Beside a diffusion pump stands an upright outlet pipe. This part is its lower end, where oil is caught and sent back. Heights are from the pump's base.
- Above: a stainless riser, 100 mm bore and 110 mm outside, meets it end to end at 225 mm.
- Toward the pump: a Ø76 outlet tube with a 72 mm bore, its opening centred 208.3 mm up, partly on this part and partly on the riser. A cone surrounds it.
- Inside: a copper floor, Ø99.8, its top at 172.3 mm. Vacuum lies above it and air below. Its water hub reaches down to 143 mm and should be shielded from knocks.
- Water: a 10 mm tube enters from the pump's side, centred 152.8 mm up and sloping 2.5°. A Ø22 port enters from the back, 90° round, 154 mm up.
- Loads: one atmosphere from outside; a bellows pulls the riser up with 0.79 kN.
- Stay above the base; 200 a year.

The riser above sets the section, so this is stainless 304 tube too, Ø110 × 5 mm and 215 mm long. The bore of tube as supplied can be out by several tenths, too much for the copper floor's brazed joint with its 0.1 mm a side. So a tube with a thicker wall is sawn to length and bored right through to Ø100 H8. Equal bores and outsides give a plain butt weld at 225 mm.

A Ø72 notch faces the pump and runs out at the top edge; the riser holds the rest of the opening. The notch's lowest point is 208.3 − 36 = 172.3 mm up, level with the copper floor, so oil runs out to the pump and no pool stays behind.

Below the floor the tube is dry. It surrounds the water hub as a guard and ends 10 mm above the base. Two holes let the water through:
- Ø11 for the sloping 10 mm tube, with 0.5 mm of play a side;
- Ø22.2 for the port, a close fit for brazing.

The wall has strength to spare. One atmosphere gives 0.1 × 110 / (2 × 5) = 1.1 N/mm², and the whole bellows pull at the notch's widest point would add 790 / 1,250 = 0.6 N/mm². Bending adds about as much again at the notch's edges, as the notch shifts the section's centre 15 mm off the line of the pull.

CAD program (OpenSCAD, mm):

```openscad
// Oil trap. Its lower edge is at z = 0, 10 mm above the pump's base; the pump lies toward -x, and the back toward +y.

$fn = 96;

BORE = 400;
BRAZE_PLAY = 0.1;
RISER_X = 440;
RISER_D = 110;
RISER_BORE = 100;
TRAP_Z = 10;
SEAM_Z = 225;
CONE_Z = 200;
DIFFUSER_D = 76;
DIFFUSER_BORE = 72;
DIFFUSER_X = BORE / 2;
FALL = 2.5;
HUB_D = 70;
COIL_D = 10;
SOCKET = 7;
TAIL_LEAD = 15;
TAIL_BEND = 20;
PORT_D = 22;
TRAP_PORT_Z = 154;
TUBE_HOLE = 11;
RISER_PORT_Z = CONE_Z + (RISER_X - RISER_BORE / 2 - DIFFUSER_X) * tan(FALL);
FORE_R = (DIFFUSER_D + COIL_D) / 2;
TAIL_R = norm([FORE_R, TAIL_LEAD + TAIL_BEND]);
FORE_END = RISER_X - DIFFUSER_X - HUB_D / 2 + SOCKET - TAIL_R * tan(FALL);
TAIL_Z = CONE_Z + FORE_END * sin(FALL) - TAIL_R * cos(FALL);  // height of the 10 mm water tube's end, in the copper floor's hub; at the wall the tube lies 1 mm lower
TRAP_HOLES = [[180, TAIL_Z - 1, TUBE_HOLE], [90, TRAP_PORT_Z, PORT_D + 2 * BRAZE_PLAY]];

// A place on the tube whose own z points outward, and its x down.
module facing(angle, r, z) {
    rotate([0, 0, angle])
        translate([r, 0, z])
            rotate([0, 90, 0])
                children();
}

module ring(bore, d, length) {
    linear_extrude(height = length)
        difference() {
            circle(d = d);
            circle(d = bore);
        }
}

module foreline_tube(z, length) {
    difference() {
        ring(RISER_BORE, RISER_D, length);
        facing(180, 0, RISER_PORT_Z - z)
            cylinder(d = DIFFUSER_BORE, h = RISER_D);
    }
}

difference() {
    foreline_tube(TRAP_Z, SEAM_Z - TRAP_Z);
    for (hole = TRAP_HOLES)
        facing(hole[0], 0, hole[1] - TRAP_Z)
            cylinder(d = hole[2], h = RISER_D);
}
```
